In a small indoor robot, each sprung drive wheel slides on vertical shafts between a floor sheet and a plate above. Posts beside the shafts hold that plate down. Design the post.

- Distance between sheet and plate: 213 mm, equal to the shafts' length between shoulders.
- One M8 screw at each end, on the post's axis. The upper one reaches 17 mm into the post, the lower one 13 mm.
- Pull: the spring pushes the plate up with 209 N at most, shared by two posts. At the end of its travel the carrier also strikes the plate through rubber stops; spring and stops together can then push with up to 1,000 N, the load that the wheel is rated for.
- Room: measured from the post's axis, the sliding carrier passes 18 mm away on one side, and the wheel's face is 22 mm away at right angles to that. On the side away from the carrier, the edge of a sheet that carries the electronics is 17 mm from the axes of the two front posts.
- Dry indoor use.
- Number needed: 160 a year.

The spring pulls on the post with only about 105 N, and a hard knock on the stops with 500 N at most, little over 1 N/mm² in the 400 mm² section chosen below, so strength hardly matters. What matters is its length: if it differs from the shafts' 213 mm, the plate is bent when the screws are tightened.

A length of 30 x 30 slotted aluminium profile suits this. Its square ends give the plate a broad seat, and its 6.8 mm core is already the right size for an M8 thread, so nothing has to be drilled. A plain saw cut can be some tenths of a millimetre out, so it is sawn slightly long, milled at both ends to 213 mm within 0.1 mm, and then tapped 20 mm deep at both ends, which leaves 3 mm beyond the longer screw.

At 15 mm from axis to face, the profile stays 3 mm clear of the carrier, 7 mm clear of the wheel and 2 mm clear of the electronics sheet. The next common size, 40 mm, would foul the carrier.

The model, in build123d:

```python
"""Tower post."""

from build123d import *

CLEAR = {3: 3.4, 4: 4.5, 5: 5.5, 6: 6.6, 8: 9, 10: 11, 12: 12.3, 16: 16.5}
PAN_T = 3
WELL_Z = 38
WELL_TOP = WELL_Z + PAN_T
WHEEL_D = 180
AXLE_Z = WHEEL_D / 2
CARRIER_LOW = 29
TRAVEL = 16
BUSH_L = 57
SPACER_L = 20
BUSH_SHOULDER = 3
BUSH_STACK = 2 * BUSH_L + SPACER_L
CARRIER_HIGH = BUSH_STACK + BUSH_SHOULDER - CARRIER_LOW
BUFFER_H = 40
TOWER_Z = AXLE_Z + CARRIER_HIGH + BUFFER_H + TRAVEL  # underside of the tower plate
GUIDE_L = TOWER_Z - WELL_TOP
CELL, CORE_D = 30, 6.8  # 30 series profile, 8 mm slot, cores for M8
SLOT = [(4.1, 0), (4.1, 2.2), (8.25, 2.2), (8.25, 5), (4.25, 9)]  # half a slot: across, deep
VOID = [(9, 4.25), (4.5, 8.75), (4.5, 12.8)]  # a quarter of the hollow between two cells
PROFILE_R = 2
RAIL_TAP = 20
HOLD_DOWN_BORE = 11


def discs(d, points):
    with BuildSketch() as sketch:
        with Locations(*points):
            Circle(d / 2)
    return sketch.sketch


def cores(cells):
    return [((k - (cells - 1) / 2) * CELL, 0) for k in range(cells)]


def profile(cells):
    """Section of the slotted profile, so many cells wide."""
    slot = [(x, CELL / 2 - d) for x, d in SLOT[::-1]] + [(-x, CELL / 2 - d) for x, d in SLOT]
    void = VOID + [(-x, y) for x, y in VOID[::-1]]
    with BuildSketch() as section:
        RectangleRounded(cells * CELL, CELL, PROFILE_R)
        for k, at in enumerate(cores(cells)):
            with Locations(at):
                Circle(CORE_D / 2, mode=Mode.SUBTRACT)
                for turn in [0, 180] + [90] * (k == 0) + [270] * (k == cells - 1):
                    Polygon(*slot, align=None, rotation=turn, mode=Mode.SUBTRACT)
        for at in cores(cells - 1):
            with Locations(at):
                Polygon(*void, *[(-x, -y) for x, y in void], align=None, mode=Mode.SUBTRACT)
    return section.sketch


def make_rail(cells, length, tapped, bores=()):
    """A length of profile along z with the listed cores tapped M8 at both ends, and counterbored holes from its +y face."""
    with BuildPart() as rail:
        extrude(profile(cells), amount=length / 2, both=True)
        for end in (1, -1):
            extrude(Plane.XY.offset(end * length / 2) * discs(8, tapped), amount=-end * RAIL_TAP, mode=Mode.SUBTRACT)
        for along, across in bores:
            with Locations(Plane.ZX.shift_origin((across, 0, along)).offset(CELL / 2)):
                CounterBoreHole(CLEAR[6] / 2, HOLD_DOWN_BORE / 2, SLOT[-1][1])
    return rail.part


def make_tower_post():
    return make_rail(1, GUIDE_L, cores(1))


result = make_tower_post(*())
```
